- Rear wall of a robot's cabinet, with the service door and the air inlet.
- Datum: middle of the outer face's lower edge. The cabinet is 770 high; its rear is 400 wide, with both corners cut off by 50 × 50.
- Side panels, 1.2 thick, end 62 ahead of the rear face and join on flush.
- M4 screws from the deck below and the sheet above: 180 to each side, 11 ahead of the rear face.
- Door: 323 × 457, centre 257 up, 1.8 kg, hinged 143.5 left. Hinges and a stop are fixed behind the wall, the stop within 30 of the opening's right edge.
- Fan: 92 square, centre 688 up, bore 88 round a 37 hub on four struts 4 wide, all flat against the wall, four M4 fixings 82.5 apart, 75 m³/h inward. No fingertip (10 mm) may enter.
- Two sensors with 20 mm barrels, on the cut corners, 587 up.
- 300 a year. Mist and wiping outside.

One sheet of DC01, 1.2 thick, is folded round both cut corners and runs 12 on along each flank. The welds to the side panels then lie on flat metal, where they can be ground flush under the white powder coat.

The door opening is 326 × 460, 1.5 larger than the door all round. It leaves 35 of flat wall at each side, enough for the stop. The hinges pull with only 17.7 × 143.5 / 457 = 6 N.

Flanges 20 deep at top and bottom stiffen the wall and hold clinch nuts for the M4 screws.

The air inlet is three rings of slots, 7 wide, round a 9 hole, so a fingertip stays out. They span 93 and have about 2,830 mm² open, but the fan's frame, hub and struts lie against them and leave only about 1,700: 75 m³/h enters at some 12 m/s. The fan hangs on flush clinch studs, with no heads outside.

CAD program (build123d, mm):

```python
"""Rear panel. x forward, y to the left, z up; the origin lies 250 ahead of the brief's datum. The heights among the constants count from the floor."""

import math
from build123d import *

HALF, FRONT_CHAMFER, REAR_CHAMFER = 250, 100, 50
DECK_Z = 315  # the cabinet's lower edge
CABINET_TOP = 1085
PANEL_T = 1.2
BEND_R = 2
LIP, LIP_HOLE = 20, 11  # depth of the inward flanges, and their holes from the outer face
CLINCH = {3: (4.2, 6.3, 1.5), 4: (5.4, 7.9, 2), 5: (6.4, 8.7, 2)}  # clinch nuts: hole, body, height
SEAM_REAR = -188
DOOR = (326, 460)
DOOR_Z = 572
GRILLE_Z, GRILLE_RINGS, GRILLE_SLOT, GRILLE_WEB, FAN_HOLES = 1003, ((43, 8), (30, 8), (17, 4)), 7, 8, 82.5  # rings: radius, slots
PERSON_Z = 902
UP = (0, 0, 1)
DOWN = (0, 0, -1)
AHEAD = (1, 0, 0)
BACK = (-1, 0, 0)
LOW = (Align.CENTER, Align.CENTER, Align.MIN)
SIDES = (-1, 1)  # right, left
CUT = Mode.SUBTRACT


def facing(point, way):
    """A place whose z points that way; on an upright face its y points up."""
    way = Vector(way).normalized()
    return Location(Plane(point, x_dir=AHEAD if abs(way.Z) > 0.99 else Vector(UP).cross(way), z_dir=way))


def grid(width, height):
    return sorted({(i * width / 2, j * height / 2) for i in SIDES for j in SIDES})


def spread(places, points, z=0, flip=False):
    """The same points on each of the places."""
    return [place * Pos(x, y, z) * Rot(180 * flip, 0, 0) for place in places for x, y in points]


def plan(grow=0):
    """The eight corners of the body, from the rear end of the right flank forward and round."""
    h, front, rear = HALF + grow, *(c + grow * (2 - math.sqrt(2)) for c in (FRONT_CHAMFER, REAR_CHAMFER))
    return [(rear - h, -h), (h - front, -h), (h, front - h), (h, h - front), (h - front, h), (rear - h, h), (-h, h - rear), (-h, rear - h)]


def on_chamfer(side, along, z):
    """A place on a front chamfer, measured from its edge with the front face."""
    run = along / math.sqrt(2)
    return facing((HALF - run, side * (HALF - FRONT_CHAMFER + run), z), (1, side, 0))


CHAMFER_L = FRONT_CHAMFER * math.sqrt(2)
PERSON_SENSORS = [*(on_chamfer(s, CHAMFER_L / 2, PERSON_Z) for s in SIDES), *(facing((REAR_CHAMFER / 2 - HALF, s * (HALF - REAR_CHAMFER / 2), PERSON_Z), (-1, s, 0)) for s in SIDES)]
FRONT_SCREW_Y = 110
REAR_SCREW_Y = 180
CABINET_SCREWS = [(k * (HALF - LIP_HOLE), s * y) for k, y in zip(SIDES, (REAR_SCREW_Y, FRONT_SCREW_Y)) for s in SIDES]
REAR_SCREWS = CABINET_SCREWS[:2]
DOOR_AT = facing((-HALF, 0, DOOR_Z), AHEAD)
GRILLE = facing((-HALF, 0, GRILLE_Z), BACK)


def holes(places, d, datum=Location(), deep=6):
    """Holes at places of the product, in a piece that stands at datum."""
    with Locations(*[datum.inverse() * (p if isinstance(p, Location) else Pos(*p, datum.position.Z)) for p in places]):
        Cylinder(d / 2, 2 * deep, mode=CUT)


def window(place, width, height, radius, deep=6, mode=CUT):
    with BuildSketch(Plane(place)) as outline:
        RectangleRounded(width, height, radius)
    extrude(outline.sketch, deep, both=True, mode=mode)


def prism(points, plane, amount, mode=Mode.ADD, both=False):
    with BuildSketch(plane) as outline:
        Polygon(*points, align=None)
    extrude(outline.sketch, amount, dir=plane.z_dir, both=both, mode=mode)


def disc(d, low, high, at=((0, 0),), mode=Mode.ADD):
    with Locations(*[(x, y, low) for x, y in at]):
        Cylinder(d / 2, high - low, align=LOW, mode=mode)


def beside(points, gap):
    """The line that runs at gap to the left of the points."""
    points = [Vector(p) for p in points]
    normals = [Vector(UP).cross((b - a).normalized()) for a, b in zip(points, points[1:])]
    return [p + (m + n) * (gap / (1 + m.dot(n))) for p, m, n in zip(points, [normals[0], *normals], [*normals, normals[-1]])]


def folded(points, t, plane, amount, r=BEND_R, both=False, mode=Mode.ADD):
    """A strip of sheet to the left of the points, bent at each of them with the inside radius r."""
    near, far = beside(points, 0), beside(points, t)
    with BuildSketch(plane) as section:
        Polygon(*near, *far[::-1], align=None)
        for k in range(1, len(near) - 1):
            turns_left = (near[k] - near[k - 1]).cross(near[k + 1] - near[k]).Z > 0
            inside, outside = (far[k], near[k]) if turns_left else (near[k], far[k])
            fillet(section.vertices().sort_by_distance(inside)[0], r)
            fillet(section.vertices().sort_by_distance(outside)[0], r + t)
    return extrude(section.sketch, amount, dir=plane.z_dir, both=both, mode=mode)


def flange(middle, wall, out, width, t, length=LIP, r=BEND_R, relief=2, back=0):
    """A square flange on a wall's edge, with its bend reliefs. middle lies on the outside corner; the wall runs from there along wall, the flange along out. back: a return lip."""
    plane, root = Plane(middle, x_dir=out, z_dir=Vector(out).cross(Vector(wall))), r + t + t / 2
    if relief:
        prism([(-1, -1), (t + 1, -1), (t + 1, root), (-1, root)], plane, width / 2 + relief, CUT, both=True)
    folded([(0, root + 1), (0, 0), (length, 0), *[(length, back)] * bool(back)], t, plane, width / 2, r, both=True)


def rear_line():
    corners = plan()
    return [(SEAM_REAR, HALF), *corners[5:], corners[0], (SEAM_REAR, -HALF)]


datum, height = Pos(0, 0, DECK_Z), CABINET_TOP - DECK_Z
with BuildPart() as panel:
    folded(rear_line(), PANEL_T, Plane.XY, height)
    for z, wall in ((0, UP), (height, DOWN)):
        flange((-HALF, 0, z), wall, AHEAD, 2 * REAR_SCREW_Y + 20, PANEL_T)
    disc(CLINCH[4][0], -1, height + 1, REAR_SCREWS, CUT)
    window(datum.inverse() * DOOR_AT, *DOOR, 2)
    for radius, count in GRILLE_RINGS:
        with BuildSketch(Plane(datum.inverse() * GRILLE)) as ring:
            Circle(radius + GRILLE_SLOT / 2)
            Circle(radius - GRILLE_SLOT / 2, mode=CUT)
            with PolarLocations(radius, count, 180 / count):
                Rectangle(2 * GRILLE_SLOT, GRILLE_WEB, mode=CUT)
            fillet(ring.vertices(), 2)
        extrude(amount=3, both=True, mode=CUT)
    holes([GRILLE], GRILLE_SLOT + 2, datum)
    holes(spread([GRILLE], grid(FAN_HOLES, FAN_HOLES)), 4, datum)  # flush clinch studs
    holes(PERSON_SENSORS[2:], 20.2, datum)

result = panel.part
```
